A silver surround frames the corner lamp on a tug's plastic end cover. It is seen from front and side, and carries no load beyond knocks.

Datum: mid-length x, centre line y, floor z.

- The cover beneath: half width 218 at z = 152, front arc of radius 525 reaching x = 786, corner radius 60, walls leaning in 2.6°. Its top passes x = 442, z = 274 and falls 4.3° towards the nose.
- The lamp's lens is a band from 45 to 62 below that top. It runs from x = 682 on the side round the corner to y = 57 on the front, stands 5 off the cover, and should show a dark seam of 1 to 2 round it.
- Plain 3.4 holes in the cover for M3 screws, with locking nuts behind: on the side at x = 623, z = 236 and x = 672, z = 188; on the front at y = 76, z = 214 and y = 52, z = 180.

Two per vehicle, 200 a year.

The surface to follow curves round a corner and leans at the same time. A sheet bent on a brake would not lie close to it, and 200 a year do not pay for a mould. So I print it in tough resin, standing on its outer end, and paint it silver.

It is a shell 3 thick, offset from the cover's own shape with 0.05 of play, so it lies close everywhere. It covers the band from 15 to 76 below the top; on the front its upper edge slopes down from about y = 158, to 28 below the top at y = 58. That leaves material above and below the lens, and room for the screws.

The lens opening is 1.5 larger than the lens all round, 20 high, which makes the dark seam. At 3 thick, the shell lets the 5 mm lens stand 2 proud.

Four 3.4 holes, square to the surface, take the M3 screws: two near each end, so neither end can lift. The ends are cut at a slant, and all their corners are rounded to 8, also where they meet the band's upper and lower edges. Left sharp, those would be 86° at the top of the outer end (x = 614, z = 246), 139° at its foot and 126° at the foot of the inner end; the first would catch a sleeve and chip at a knock.

CAD program (CadQuery, mm):

```python
"""Left bezel."""

import math
import cadquery as cq

CLEAR = {3: 3.4, 4: 4.5, 5: 5.5, 6: 6.6, 8: 9, 10: 11, 12: 13.5}
WALL_Y = 223
DECK_Z = 280
COVER_X = 442
COVER_Z = 274
COVER_SLOPE = 4.3
COVER_Y = 218
NOSE_X = 786
NOSE_R = 525
CORNER_R = 60
COVER_HEM = 152
COVER_DRAFT = 2.6
SLOPE = math.radians(COVER_SLOPE)
COVER_TOP = cq.Plane(
    origin=(COVER_X, 0, COVER_Z),
    xDir=(math.cos(SLOPE), 0, -math.sin(SLOPE)),
    normal=(math.sin(SLOPE), 0, math.cos(SLOPE)),
)
BEZEL_T, BEZEL_BAND, LENS_BAND = 3, (15, 76), (45, 62)
BEZEL_SIDE = [(614, 260), (614, 222), (660, 175), (660, 150)]  # its outer end, x and z
BEZEL_FRONT = [(190, 240, 0), (58, 220, 8), (41, 194, 8), (41, 181, 8), (60, 155, 0)]  # its brow and inner end: y, z, corner radius
LENS_X = 682
LENS_Y = 57
LENS_SEAM = 1.5
LENS_CORNERS = (2, 12)
BEZEL_SIDE_SCREWS, BEZEL_FRONT_SCREWS = [(623, 236), (672, 188)], [(76, 214), (52, 180)]


def outline(points):
    """A closed sketch through (x, y) or (x, y, corner radius)."""
    corners = [p[:2] for p in points]
    sketch = cq.Sketch().polygon(corners + corners[:1])
    for x, y, radius in [p for p in points if len(p) > 2 and p[2]]:
        sketch = sketch.reset().vertices(cq.selectors.NearestToPointSelector((x, y, 0))).fillet(radius)
    return sketch.reset()


def nose(grow):
    """The end cover's drafted plan, grown or shrunk all round, from below the hem to above the deck."""
    below = 10
    grow += below * math.tan(math.radians(COVER_DRAFT))
    middle = NOSE_X - NOSE_R
    side = COVER_Y + grow
    # the rounded corner's centre, and where its arc meets the front
    corner_y = COVER_Y - CORNER_R
    corner_x = math.sqrt((NOSE_R - CORNER_R) ** 2 - corner_y**2)
    reach = (NOSE_R + grow) / (NOSE_R - CORNER_R)
    front_x, front_y = middle + corner_x * reach, corner_y * reach
    return (
        cq.Workplane("XY", origin=(0, 0, COVER_HEM - below))
        .moveTo(COVER_X - 20, -side)
        .lineTo(middle + corner_x, -side)
        .tangentArcPoint((front_x, -front_y), relative=False)
        .tangentArcPoint((front_x, front_y), relative=False)
        .tangentArcPoint((middle + corner_x, side), relative=False)
        .lineTo(COVER_X - 20, side)
        .close()
        .extrude(DECK_Z - COVER_HEM + 2 * below, taper=COVER_DRAFT)
    )


def on_skirt(z, x=None, y=None):
    """A plane on the cover's side at x, or on its front at y, whose z axis points outward."""
    lean = math.radians(COVER_DRAFT)
    grow = -(z - COVER_HEM) * math.tan(lean)
    if x:
        return cq.Plane(origin=(x, COVER_Y + grow, z), normal=(0, math.cos(lean), math.sin(lean)))
    turn = math.asin(y / (NOSE_R + grow))
    way = (math.cos(turn) * math.cos(lean), math.sin(turn) * math.cos(lean), math.sin(lean))
    return cq.Plane(origin=(NOSE_X - NOSE_R + (NOSE_R + grow) * math.cos(turn), y, z), normal=way)


def bezel_screws():
    return [on_skirt(z, x=x) for x, z in BEZEL_SIDE_SCREWS] + [on_skirt(z, y=y) for y, z in BEZEL_FRONT_SCREWS]


def lamp_band(inset):
    """The lamp window's prism, made smaller all round; each end sweeps up to a point."""
    top, bottom = LENS_BAND[0] + inset, LENS_BAND[1] - inset
    u = (LENS_X - COVER_X) / math.cos(SLOPE) + LENS_BAND[1] * math.sin(SLOPE)
    upper, lower = [r * (bottom - top) / (LENS_BAND[1] - LENS_BAND[0]) for r in LENS_CORNERS]

    def window(end):
        return outline([(end + inset, -top, upper), (end + inset, -bottom, lower), (end + 200, -bottom), (end + 200, -top)])

    band = (
        cq.Workplane("XZ").placeSketch(window(u)).extrude(-(WALL_Y + 20))
        .intersect(cq.Workplane("YZ").placeSketch(window(LENS_Y)).extrude(NOSE_X))
    )
    return cq.Workplane(obj=band.val().moved(COVER_TOP.location))


def bezel():
    piece = nose(BEZEL_T).cut(nose(0.05))
    piece = piece.intersect(
        cq.Workplane(COVER_TOP)
        .workplane(offset=-BEZEL_BAND[1])
        .rect(2000, 2000)
        .extrude(BEZEL_BAND[1] - BEZEL_BAND[0])
    )
    side = [(*p, 8) for p in BEZEL_SIDE] + [(NOSE_X + 20, BEZEL_SIDE[-1][1]), (NOSE_X + 20, BEZEL_SIDE[0][1])]
    piece = piece.intersect(cq.Workplane("XZ").placeSketch(outline(side)).extrude(-WALL_Y - 10))
    front = BEZEL_FRONT + [(WALL_Y + 20, BEZEL_FRONT[-1][1]), (WALL_Y + 20, DECK_Z), (BEZEL_FRONT[0][0], DECK_Z)]
    piece = piece.intersect(cq.Workplane("YZ").placeSketch(outline(front)).extrude(NOSE_X + 10))
    across = sorted(piece.edges("|Y").vals(), key=lambda e: e.Center().z)  # through the shell, at the outer end
    lowest = min(piece.edges().vals(), key=lambda e: e.Center().z)
    piece = piece.newObject([across[0], across[-1], lowest]).fillet(8)  # the ends' corners on the band's edges; the last is the inner end's
    piece = piece.cut(lamp_band(-LENS_SEAM))
    for place in bezel_screws():
        piece = piece.cut(
            cq.Workplane(place).workplane(offset=2 * BEZEL_T).circle(CLEAR[3] / 2).extrude(-3 * BEZEL_T)
        )
    return piece


result = bezel()
```
